Behind a motor's rear bell, an optical reader on a circuit board watches a disc on the shaft. This part holds the board. Heights in mm from the bell's rear face, seen from behind.

- Bell: a 17 hole concentric with the shaft, and two M2.5 threads at radius 19.5, at 120° and 300°.
- Board: underside at 5.0, fixed by 2.2 tapping screws at (-16, ±10) and (16.5, ±7.5). The screws reach 4.4 below the underside.
- Shaft: 8 across, turning through the middle at up to 2000 rpm.
- Cover: its screw bosses come in to radius 25.1, and above 2.7 its lugs come in to 23.1.
- The reader must stay at its height and radius through warm and damp spells; the bell may reach 80 °C.
- Load: only the board's weight and plugging forces.
- 20,000 a year, from a mould that opens straight.

Height and centring must not drift, so the material is glass-filled PBT, which takes up much less water than nylon. It is moulded in a straight-opening tool.

A plate 2 mm thick and 46 mm across stays inside the cover's lugs and bosses. A pilot of 16.9 mm, 1.5 mm deep, drops into the bell's hole and does the centring alone. The two screw holes are short curved slots, 2.9 mm wide, so an error in the threads' positions cannot pull the plate off centre. The 14 mm bore leaves 3 mm around the shaft.

Four posts, 4.8 mm across at the foot, rise to 5.0 mm and carry the board. Their 1.85 mm pilot holes run right through the plate. A screw that reaches 4.4 mm down still ends 0.6 mm above the bell.

The model, in FreeCAD:

```python
"""Encoder carrier."""

import math

import FreeCAD as App
import Part
from FreeCAD import Vector

LEAD_IN = 0.3
REAR_HOLE_D = 17
CARRIER_D, CARRIER_T, PILOT_H, CARRIER_BORE = 46, 2, 1.5, 14
CARRIER_SCREW_R, CARRIER_SCREW_ANGLE, CARRIER_SLOT_W, CARRIER_SLOT_ARC = 19.5, 120, 2.9, 12
POST_D, POST_TOP, POST_PILOT_D = 4.8, 5, 1.85
BOARD_SCREWS = [(-16, 10), (-16, -10)]
READER_SCREWS = [(16.5, 7.5), (16.5, -7.5)]
ORIGIN, UP = Vector(0, 0, 0), Vector(0, 0, 1)


def drafted_slot(start, angle):
    """An arc slot from the direction start, full size at the top of the plate, narrowing downwards with draft."""
    top = CARRIER_SLOT_W / 2
    bottom = top - CARRIER_T * math.tan(math.radians(angle))
    middle = section([(CARRIER_SCREW_R - bottom, 0), (CARRIER_SCREW_R + bottom, 0),
                      (CARRIER_SCREW_R + top, CARRIER_T), (CARRIER_SCREW_R - top, CARRIER_T)]).revolve(ORIGIN, UP, CARRIER_SLOT_ARC)
    # Half a cone rounds each end
    centre = Vector(CARRIER_SCREW_R, 0, 0)
    first = Part.makeCone(bottom, top, CARRIER_T, centre, UP, 180)
    first.rotate(centre, UP, 180)
    last = Part.makeCone(bottom, top, CARRIER_T, centre, UP, 180)
    last.rotate(ORIGIN, UP, CARRIER_SLOT_ARC)
    slot = middle.fuse([first, last]).removeSplitter()
    slot.rotate(ORIGIN, UP, start)
    return slot


def section(points):
    """Half a section through the axis, from (radius, height) points, to be revolved."""
    return Part.Face(Part.makePolygon([Vector(r, 0, z) for r, z in points + points[:1]]))


posts = BOARD_SCREWS + READER_SCREWS
slots = [drafted_slot(CARRIER_SCREW_ANGLE + angle - CARRIER_SLOT_ARC / 2, 1) for angle in (0, 180)]

# Plate, and the pilot that centres it in the rear bell
pilot = REAR_HOLE_D / 2 - 0.05
carrier = section([(CARRIER_BORE / 2, -PILOT_H), (pilot - LEAD_IN, -PILOT_H), (pilot, LEAD_IN - PILOT_H), (pilot, 0), (CARRIER_D / 2, 0),
                   (CARRIER_D / 2 - 0.05, CARRIER_T), (CARRIER_BORE / 2 + 0.1, CARRIER_T)]).revolve(ORIGIN, UP, 360)
carrier = carrier.cut(slots)
carrier = carrier.fuse([Part.makeCone(POST_D / 2, POST_D / 2 - 0.1, POST_TOP - CARRIER_T, Vector(x, y, CARRIER_T))
                        for x, y in posts]).removeSplitter()
carrier = carrier.cut([Part.makeCylinder(POST_PILOT_D / 2, POST_TOP + 2, Vector(x, y, -1)) for x, y in posts])

result = carrier
Part.show(result)
```
